On a robot's nose, one infrared emitter and two receivers share a small board behind a dark film. Stray light inside must not reach the receivers, and each receiver should see mainly its own side. Measure X forward from the robot's axis and heights from the floor. The board's front face is at X 147; it is 48 mm wide, spans 45 to 59 mm in height, and has screw holes at Y ±21, height 52. The emitter sits at Y 0 and needs a free cone of ±12°. A plug 7 mm wide enters at Y −14 along the lower edge. The bumper ahead has an opening of 40 × 14 mm at the same height and two flat seats facing aft at X 155.4, beyond Y ±22. The film's inner face has a radius of 158.5 mm about X 2.5. The part rides on the bumper through light knocks; 60,000 are wanted yearly.

Three cells from board to film, closed but for the plug's notch, which foam covers, do the job. ABS coloured with carbon black stops the infrared; a black dye may let it through. The outer box is 39.7 × 13.7 mm, to pass the bumper's opening, with 1.2 mm walls.

The middle cell is a horn for the emitter. It widens from 1.7 to 5.2 mm either side of the middle over 14 mm, which is 14° and clears the cone. The slanted walls also shade each receiver from the far side. The front follows the film's curve with a gap of 0.05 mm, so hardly any light leaks across in front.

A flange 48 mm wide and 1.2 mm thick is bonded to the bumper's seats. Two bosses with 1.7 mm pilots hold the board against the back edge, and a notch 7.4 mm wide lets the plug in. Bare, this notch lets stray light into the receiver's cell on that side: it is 3.5 mm deep, and stays open by 0.2 mm at each side of the plug and by whatever the plug leaves of the depth. So self-adhesive foam, 16 × 7 mm and 2 mm thick, coloured with carbon black too and slit for the leads, covers it from below once the plug is in. The foam laps the board's lower edge by 1 mm, and reaches 2.5 mm past the notch in front and about 4 mm at each side. The box's rounded corner starts only 0.25 mm beside the notch and would give flat foam no hold, so a flat seat 16 mm wide is moulded under the box, behind the flange and level with the board's edge to 0.1 mm. Whoever unplugs the board later needs a new piece of foam. For moulding, the horn is cored from the front and the other cells from the back, each from its wide end.

The model, in build123d:

```python
"""Infrared hood."""

import math
from build123d import *

RIGHT, LEFT = -1, 1
SIDES = (RIGHT, LEFT)
DRAFT = 0.6  # degrees, on every moulded wall
SMALL_PILOT = 1.7
SMALL_BOSS = 4.6
SMALL_DEPTH = 5.5
GLUE_GAP = 0.05  # play of a glued seat
BODY_R = 160
BUMPER_X = 2.5
WINDOW_R = 158.5
EYE_W, EYE_Z = 40, (45, 59)  # opening for the dock receivers
EYE_BOARD_X, EYE_BOARD_W, EYE_BOARD_T, EYE_SOCKET = 146, 48, 1, (-14, -3.5, -90)
HOOD_X, HOOD_WALL, HOOD_HORN, HOOD_SCREW_Y = 154.2, 1.2, (1.4, 5.6), 21  # flange, wall, half width of the emitter's horn at X 146 and 162.5, just beyond its two ends
FOAM_W = 16  # black foam, 7 x 2, stuck under the plug's notch once the plug is in


def poly(*points):
    """An outline through points; a third number rounds that corner."""
    edges, ends = [], []
    for k, p in enumerate(points):
        here = Vector(*p[:2])
        if len(p) == 2:
            ends.append((here, None, here))
            continue
        a, b = ((Vector(*q[:2]) - here).normalized() for q in (points[k - 1], points[(k + 1) % len(points)]))
        half = math.radians(a.get_angle(b)) / 2
        reach = p[2] / math.tan(half)
        ends.append((here + a * reach, here + (a + b).normalized() * p[2] * (1 / math.sin(half) - 1), here + b * reach))
    for k, (start, middle, end) in enumerate(ends):
        if middle:
            edges.append(Edge.make_three_point_arc(start, middle, end))
        if (end - ends[(k + 1) % len(ends)][0]).length > 1e-6:
            edges.append(Edge.make_line(end, ends[(k + 1) % len(ends)][0]))
    face = Face(Wire(edges))
    return face if face.normal_at().Z > 0 else -face


def rect(x0, x1, y0, y1, r=0):
    return poly(*[(x, y, r) if r else (x, y) for x, y in ((x0, y0), (x1, y0), (x1, y1), (x0, y1))])


def centred(at, length, width, r=0):
    return rect(at[0] - length / 2, at[0] + length / 2, at[1] - width / 2, at[1] + width / 2, r)


def disc(r, at=(0, 0)):
    return Face(Wire.make_circle(r, Plane(origin=at, z_dir=(0, 0, 1))))


def prism(outline, z0, z1, draft=DRAFT, on=Plane.XY):
    """An outline at z0, extruded to z1. It narrows on its way by the draft, or widens if that is negative."""
    solid = Solid.extrude(outline.face().moved(Pos(0, 0, z0)), (0, 0, z1 - z0))
    if draft:
        walls = [f for f in solid.faces() if abs(f.normal_at().Z) < 0.5]
        solid = solid.draft(walls, Plane(origin=(0, 0, z0), z_dir=(0, 0, z1 - z0)), draft)
    return on.location * solid


def turned(*profile, at=(0, 0), on=Plane.XY):
    """A profile of (radius, height) revolved about Z."""
    return on.location * Pos(*at) * Solid.revolve(Plane.XZ.location * poly(*profile), 360, Axis.Z)


def posts(points, d, root, tip, draft=DRAFT, on=Plane.XY):
    """Round posts, or holes to cut, of diameter d at the tip."""
    foot = d / 2 + abs(tip - root) * math.tan(math.radians(draft))
    return [turned((0, root), (foot, root), (d / 2, tip), (0, tip), at=p, on=on) for p in points]


def holes(points, d, mouth, floor, lead=0.3, on=Plane.XY):
    """Straight holes to cut, with a lead-in at the mouth."""
    step = math.copysign(lead, floor - mouth)
    entry = [(d / 2 + lead, mouth), (d / 2, mouth + step)] if lead else [(d / 2, mouth)]
    return [turned((0, mouth), *entry, (d / 2, floor), (0, floor), at=p, on=on) for p in points]


ALONG_X = Plane.YZ  # its outlines are (y, z), its heights are x


def join(*solids):
    add(list(solids))


def cut(*solids):
    add(list(solids), mode=Mode.SUBTRACT)


def keep(solid):
    add(solid, mode=Mode.INTERSECT)


def hood_horn(grow=0):
    """Plan of the emitter's horn, whose walls shade each receiver from the other's side."""
    half = [(EYE_BOARD_X, HOOD_HORN[0] + grow), (BUMPER_X + BODY_R, HOOD_HORN[1] + grow)]
    return poly(*half, *[(x, -y) for x, y in half[::-1]])


def hood_outline(inset=0):
    return rect(inset + 0.15 - EYE_W / 2, EYE_W / 2 - 0.15 - inset, EYE_Z[0] + 0.15 + inset, EYE_Z[1] - 0.15 - inset, max(1.9 - inset, 0.5))


back, front, (low, high) = EYE_BOARD_X + EYE_BOARD_T, BUMPER_X + BODY_R, EYE_Z
bosses = [(s * HOOD_SCREW_Y, (low + high) / 2) for s in SIDES]
with BuildPart() as hood:  # three black cells from the board to the window
    join(prism(hood_outline(), HOOD_X, back, on=ALONG_X), prism(hood_outline(), HOOD_X, front, on=ALONG_X),
         prism(centred((EYE_SOCKET[0], low + HOOD_WALL / 2), FOAM_W, HOOD_WALL), HOOD_X, back, on=ALONG_X),  # flat seat for the foam
         prism(rect(-EYE_BOARD_W / 2, EYE_BOARD_W / 2, low, high - 0.1), HOOD_X, HOOD_X + HOOD_WALL, 0, ALONG_X), *posts(bosses, SMALL_BOSS - 0.2, HOOD_X, back, on=ALONG_X))
    keep(prism(disc(WINDOW_R - GLUE_GAP, (BUMPER_X, 0)), low - 1, high + 1, 0))
    cut(prism(hood_outline(HOOD_WALL), back, front, on=ALONG_X) - prism(hood_horn(HOOD_WALL), low, high, 0),
        prism(hood_outline(HOOD_WALL), front, back, on=ALONG_X) & prism(hood_horn(), low, high, 0))
    cut(*holes(bosses, SMALL_PILOT, back, back + SMALL_DEPTH + 1, on=ALONG_X), prism(centred((EYE_SOCKET[0], low), 7.4, 5), back, back + 3.5, on=ALONG_X))  # notch for the plug, which the foam covers

result = hood.part
```
